This part carries the magnets of a direct-drive rotor motor round a fixed stator and passes their torque to the rotor. Peak torque is 165 N m, top speed 3,200 rpm. There are four motors per aircraft, so 120 a year.

Heights are from the top of the shaft's flange, which is 70 in diameter. Above it rises a pilot, 24.96 in diameter and 97.5 tall. The flange has six M8 and three M6 threads on a 52 mm circle.

The magnet ring is 155.9 outside, weighs 1.7 kg and lies from −92 to −12. The stator inside it has a radial gap of 0.8, and its windings reach −6 at radius 68. The rotor's neck, 76 in diameter, is clamped on top; inside it a space 35 wide and 24 deep is free round the pilot. The fixed housing has a bore of 164, and its cone rises from radius 83 at −0.5 to radius 45 at 20.

The magnets need cooling air from above, and they pull hard at the stator during assembly.

An air gap of 0.8 mm asks for a round, true part, so the bell is turned from 7075 bar.

The skirt is 2.5 mm thick with a bore of 156 and a shoulder that stops the ring at −12. Outside it is 161, which leaves 1.5 mm to the housing. At 3,200 rpm the ring presses outward with about 0.37 MPa. If the skirt held it alone, the stress would be 0.37 × 78 / 2.5 = 12 MPa.

A 5 mm web is clamped between flange and neck by the rotor's six M8 screws. Three 6.6 mm holes between them take M6 screws, which hold the bell while the rotor is off.

The bore goes on up as a sleeve, 28 mm long in all. As the bell comes down, the sleeve is more than 11 mm onto the pilot before the magnets reach the stator, so they cannot snatch it sideways.

Six 22 mm windows, outside the neck's edge, let air through to the magnets.

CAD program (FreeCAD, mm):

```python
"""Bell. The top of the shaft's flange, from which the brief gives heights, is at z = 152 here."""

import math
import FreeCAD as App
import Part
from FreeCAD import Vector

CLEAR = {3: 3.4, 4: 4.5, 5: 5.5, 6: 6.6, 8: 9, 10: 11}
STACK_Z = 60
STACK = 80
BELL_BORE_R = 78
BELL_Z = 152
NECK_Z = 157
SLEEVE_R, SLEEVE_TOP = 17, 180  # the bell's sleeve runs on the shaft's pilot before the magnets reach the stator
HUB_BOLT_R = 26
BELL_WINDOW_R, BELL_WINDOW_D, PILOT_R = 54, 22, 12.5
BELL = [(BELL_BORE_R + 0.5, STACK_Z - 1), (80.5, STACK_Z - 1), (80.5, 148), (66, NECK_Z), (SLEEVE_R, NECK_Z), (SLEEVE_R, SLEEVE_TOP - 1), (SLEEVE_R - 1, SLEEVE_TOP), (PILOT_R, SLEEVE_TOP),
        (PILOT_R, BELL_Z + 0.5), (PILOT_R + 0.5, BELL_Z), (66, BELL_Z), (75, 145), (75, STACK_Z + STACK), (BELL_BORE_R, STACK_Z + STACK), (BELL_BORE_R, STACK_Z - 0.5)]


def sin(degrees):
    return math.sin(math.radians(degrees))


def cos(degrees):
    return math.cos(math.radians(degrees))


def circle_of(r, z, angles):
    return [Vector(r * cos(a), r * sin(a), z) for a in angles]


def turned(outline):
    points = [Vector(r, 0, z) for r, z in outline]
    profile = Part.Face(Part.makePolygon(points + points[:1]))
    return profile.revolve(Vector(0, 0, 0), Vector(0, 0, 1), 360)


def drill(shape, places, d, depth, above=1):
    """Holes against the z axis of each place."""
    return shape.cut([Part.makeCylinder(d / 2, depth + above, place - Vector(0, 0, depth)) for place in places])


SIX, THREE = range(30, 390, 60), (0, 120, 240)

bell = turned(BELL)
bell = drill(bell, circle_of(HUB_BOLT_R, NECK_Z, SIX), 8.2, 8)
bell = drill(bell, circle_of(HUB_BOLT_R, NECK_Z, THREE), CLEAR[6], 8)
bell = drill(bell, circle_of(BELL_WINDOW_R, NECK_Z, SIX), BELL_WINDOW_D, 15)

result = bell
Part.show(result)
```
